The crawler's lift swings about a fixed 15 mm shaft, which passes through a gear case. The worm wheel on the shaft goes in from the right, so that side of the case is open. Your piece closes it and gives the shaft its right-hand bearing. One per crawler, 120 a year.

From the case's middle plane, going right: the case has a 51 mm bore from its side face at 22 mm to a shoulder at 16 mm, where the bore narrows to 50 mm. Everything beyond 27 mm must stay free, because a cable enters the shaft there. It leaves the shaft again inside the case, between the wheel's side at 7 mm and your piece. The shaft has slots for it at 25 to 34.5 mm and at 9 to 19 mm. Between them, at 22 mm, an O-ring in a 1.5 mm groove must seal in your bearing.

The shaft pushes on the bearing with up to 600 N and turns through only 61 degrees, slowly. The case is of 6061 aluminium, holds gas at 0.5 bar and stands in sewage. There is no room for screws round the bore. It must come out again for repair.

With no room for screws, the cap is a press fit. It is turned from 6061-T6, the same metal as the case, to 51.08 mm for the 51 mm bore. That strains the metal by at most 0.08 / 51, or about 108 MPa. The gas pushes outward with at most 0.05 × 2,040 mm² = 102 N. The fit also has to seal, which a leak test must prove.

The disc is 6 mm thick and fills the bore from shoulder to side face. A 26 mm boss carries on to 25.5 mm, so the 17 mm bore is 9.5 mm long. It takes a flanged bronze bush, whose flange ends at 26.5 mm and leaves the cable's space free. The shaft's O-ring groove and the ends of its slots leave about 6 mm of the bush's 9 mm to carry. On 15 × 6 mm, 600 N gives 6.7 MPa, which is light for bronze at so slow a swing.

For repair the worm comes out first, and then the cable: its potting in the shaft is picked out, and it is drawn out of case and shaft. Left in, it would be crushed between wheel and cap. A push on the shaft then drives the cap off.

The part in build123d (millimetres):

```python
"""Case cap."""

from functools import cache
from build123d import *

LEAD_IN = 0.4
ARM_X = 22
CASE_CAP_X = -16
CASE_CAP_D = 51
CASE_CAP_PRESS = 0.08


@cache
def turned(*rows):
    """A solid about z through rows (diameter, z) or (diameter, z, chamfer)."""
    corners, points = [Vector(row[0] / 2, row[1]) for row in rows], []
    for k, (row, here) in enumerate(zip(rows, corners)):
        beside = (corners[k - 1], corners[(k + 1) % len(rows)])
        points += [here + (p - here).normalized() * row[2] for p in beside] if len(row) == 3 else [here]
    with BuildPart() as body:
        with BuildSketch(Plane.XZ):
            Polygon(*points, align=None)
        revolve(axis=Axis.Z)
    return body.part


with BuildPart() as cap:  # bush 15 x 17; once worm and cable are out, a push on the shaft frees the cap
    add(turned((17, -CASE_CAP_X), (CASE_CAP_D + CASE_CAP_PRESS, -CASE_CAP_X, 0.3), (CASE_CAP_D + CASE_CAP_PRESS, ARM_X), (26, ARM_X), (26, 25.5, 1), (17, 25.5, LEAD_IN)))

result = cap.part
```
